In a robot's spring balancer, a 40 mm rod slides through a lid while coil springs push the lid outward. The rod needs steady guidance inside the spring pack.

The datum is the lid's inner seat face, on which the smallest spring also rests.

1. The lid has a 60 mm bore that runs 33 mm outward from the datum.
2. That spring's inside diameter is 84 mm, and it must not buckle sideways.
3. At full stroke the piston comes to 208 mm inward of the datum.
4. The rod runs in two bought bushes, 40 × 44 × 30 mm.
5. Friction in the balancer's joints puts up to 100 N m of bending on the rod. It slides 191 mm with every full lean of the arm.
6. The guide must stay fixed in the lid without screws. Sixty are needed each year.

Guiding the rod in the lid alone would leave about 30 mm to resist 100 N m, or over 3 kN at each edge. A tube that reaches inward sets the two bushes 198 mm apart between centres, and each then carries about 500 N.

The tube extends 195 mm into the springs and stays 13 mm short of the piston. Its 75 mm outside leaves 4.5 mm to the smallest spring all round, so it also keeps that spring from bowing out.

A spigot 33 mm long and 60.06 mm across is pressed into the lid's bore. The 7.5 mm shoulder beside it stops the guide on the seat face.

C45 tube is sawn, and its ends are turned and bored. Both ends have 44 mm seats for the bushes. The bore between them is 43 mm, so the rod touches nothing but the bushes.

The outer seat lies inside the press fit, whose 0.06 mm of interference would narrow a finished seat by 0.03 to 0.04 mm. That is more than the whole 0.025 mm band of a 44 H7 bore, and would take as much from the rod's play in the bush. So this end is left at 43 mm until the guide is pressed into the lid. Its seat is then bored to 44 H7, true to the inner one, before the bush goes in. This costs each lid and guide one more set-up on the lathe.

The model, in CadQuery:

```python
"""Rod guide."""

import cadquery as cq

TIGHT = 0.02  # interference of a pressed hub
CAN_FRONT = 165
SPRINGS = {"outer": (20, 232, 6.5, 180), "middle": (16, 182, 8.5, 180), "inner": (13, 140, 11.5, 170), "core": (10, 104, 15.5, 155)}  # wire, outside, active coils, preload
SPRING_L, SPRING_STEP = 405, 5
PISTON_AT = -240
PISTON_T = 12
SPRING_SEATS = [PISTON_T + k * SPRING_STEP for k in range(len(SPRINGS) + 1)]
LID_SEATS = [-5, *(PISTON_AT + z + SPRING_L - CAN_FRONT for z in SPRING_SEATS[:-1])]
LID_BOSS = 60
ROD_BUSH_D, ROD_BUSH_WIDTH = 44, 30
GUIDE_D, GUIDE_BORE, GUIDE_SPIGOT, GUIDE_IN, GUIDE_OUT = 75, 43, 60, 195, LID_BOSS - LID_SEATS[-1]  # a bush at each end guides the rod, and its outside the core spring

piece = (
    cq.Workplane("XY")
    .circle(GUIDE_D / 2)
    .extrude(-GUIDE_IN)
    .faces("<Z")
    .edges()
    .chamfer(4)
)

piece = (
    piece.faces(">Z")
    .workplane()
    .circle((GUIDE_SPIGOT + 3 * TIGHT) / 2)
    .extrude(GUIDE_OUT)
    .faces(">Z")
    .edges()
    .chamfer(1)
)

# the outer bush's seat is drawn finished, but bored only once the spigot is in the lid, which narrows it
piece = (
    piece.faces(">Z")
    .workplane()
    .cboreHole(GUIDE_BORE, ROD_BUSH_D, ROD_BUSH_WIDTH)
    .faces("<Z")
    .workplane()
    .hole(ROD_BUSH_D, ROD_BUSH_WIDTH)
)

result = (
    piece.faces("<Z or >Z")
    .edges(cq.selectors.RadiusNthSelector(0))
    .chamfer(0.5)
)
```
